One million of these contact springs a year each carry 10 A to a relay's moving contact and press it on a fixed one with 0.3 to 0.5 N when the armature is pulled in. Measured along the spring from the hinge of the armature that carries it, plastic is moulded round it from 0.2 to 8.8 mm and must hold it against pulling out, a contact rivet with a 2 mm shank and 4 mm head sits at 24 mm, and a 0.75 mm² flexible lead is soldered on 3.7 mm behind the hinge. After the contacts touch, the armature drives the spring 0.29 mm further; neighbours leave 3.3 mm either side of the centreline and 28.5 mm ahead of the hinge.

The spring must also be the conductor, so it is blanked from spring-hard beryllium copper, which heats less under current than phosphor bronze.

The free length is 24 - 8.8 = 15.2 mm. A strip 5.2 mm wide and 0.3 mm thick gives about 1.3 N/mm there, so 0.29 mm of overtravel presses with 0.38 N. At 0.25 mm thickness the force would drop to about 0.22 N, and at 0.35 mm it would rise to 0.6 N. Bending stress at the plastic's edge is 0.38 x 15.2 / 0.078 = 74 MPa, low for this alloy.

Inside the moulding the strip narrows to 4.4 mm, and this waist keys it against being pulled out. Behind, it ends in a tag 3.6 mm wide with a 1.3 mm hole for the lead. All corners are rounded, and the front end runs 2.6 mm past the rivet's centre to leave metal round the 2 mm hole.

The part in CadQuery (millimetres):

```python
"""Blade."""

import cadquery as cq

BLADE_T = 0.3
BLADE_W = 5.2
CONTACT_ARM = 24
TAG_Y, TAG_W, TAG_HOLE = -3.7, 3.6, 1.3  # solder tag of a blade
WAIST_W = 4.4  # keys a blade in the plastic moulded round it
SHANK_D = 2


def symmetric(half):
    """Points on the +x side, followed by their mirror images."""
    return half + [(-x, y) for x, y in reversed(half)]


BLADE = symmetric([(TAG_W / 2, TAG_Y - 1.25), (TAG_W / 2, -2.4), (BLADE_W / 2, -0.4), (BLADE_W / 2, 2.8),
                   (WAIST_W / 2, 3.4), (WAIST_W / 2, 6.2), (BLADE_W / 2, 6.8), (BLADE_W / 2, CONTACT_ARM + 2.6)])

result = (
    cq.Workplane("XY")
    .polyline(BLADE).close()
    .extrude(BLADE_T)
    .edges("|Z").edges("not >Y").fillet(0.5)
    .edges("|Z and >Y").fillet(1.5)  # contact end
    .faces(">Z").workplane(origin=(0, 0, 0))
    .moveTo(0, CONTACT_ARM).hole(SHANK_D)
    .moveTo(0, TAG_Y).hole(TAG_HOLE)
)
```
